- Job: seals a removable round plate under a washing robot's base, keeping wash water out and dry air in.
- All sizes are from the plate's centre. The plate is a flat disc of 420 mm diameter.
- The machined seat above it runs from 376 to 426 mm diameter.
- Twelve M6 screws on a 404 mm circle, evenly spaced from the x axis, pass through the joint. There is no metal stop between the faces.
- Inside: air at up to 0.4 bar over ambient. Outside: warm alkaline cleaner, and air to 45 °C.
- The plate is taken off for service and put back.
- Yearly need: 150.

A flat ring suits two flat faces, and it stays on the screws while the plate is lifted into place from below. An O-ring would need a groove and could drop out.

I use 2 mm FKM sheet, squeezed to 1.6 mm, which is 20%. With no metal stop the tightening torque sets that squeeze, so the screws need a torque value. FKM stands the heat; its life in this cleaner is to be tested.

The ring is 418 mm outside, 1 mm within the plate's edge while it is free. Rubber keeps its volume, so at 1.6 mm thick the 16 mm wide ring grows to about 20 mm, 2 mm more on each side. About 1 mm of rubber then stands out past the plate into the spray. I accept that: it still lies on the seat, and a smaller ring would leave less rubber outside the screws. The bore is 386 mm, about 5 mm clear of the opening on each side and still about 3 mm when squeezed, so it can't creep inward over the edge. The 6.6 mm holes leave 5.7 mm of rubber toward the air and 3.7 mm toward the water. Water-jet cutting follows the drawing without a die. The sheet must not be laser cut: burning FKM gives off hydrogen fluoride, which is toxic.

CAD program (FreeCAD, mm):

```python
"""Floor gasket, drawn free, 2 mm thick. The origin is on the plate's axis, 15 mm below the seat; z points up."""

import FreeCAD as App
import Part
from FreeCAD import Vector
from math import cos, radians, sin


def polar(r, angle, centre=(0, 0)):
    return centre[0] + r * cos(radians(angle)), centre[1] + r * sin(radians(angle))


CLEAR = {3: 3.4, 5: 5.5, 6: 6.6, 8: 9, 10: 11, 12: 13.5, 16: 17.5, 20: 22}
RIM = 18
RIM_SCREW = 8
GASKET, GASKET_SET = 2, 1.6  # free and squeezed
FLOOR_PLATE = [(0, 0, 210)]
FLOOR_SEAT = 15


def rim_screws(circles, count):
    """Evenly spaced places round a cover's rim."""
    u, v, r = circles[0]
    places = [polar(r - RIM_SCREW, 360 * k / count, (u, v)) for k in range(count)]
    return [(round(x, 1), round(y, 1)) for x, y in places]


level = FLOOR_SEAT + (GASKET - GASKET_SET) / 2
bottom = level - GASKET
u, v, r = FLOOR_PLATE[0]

sheet = Part.makeCylinder(r - 1, GASKET, Vector(u, v, bottom))
window = Part.makeCylinder(r + 1 - RIM, GASKET + 2, Vector(u, v, bottom - 1))
holes = [Part.makeCylinder(CLEAR[6] / 2, GASKET + 2, Vector(x, y, bottom - 1))
         for x, y in rim_screws(FLOOR_PLATE, 12)]

result = sheet.cut([window] + holes)
Part.show(result)
```
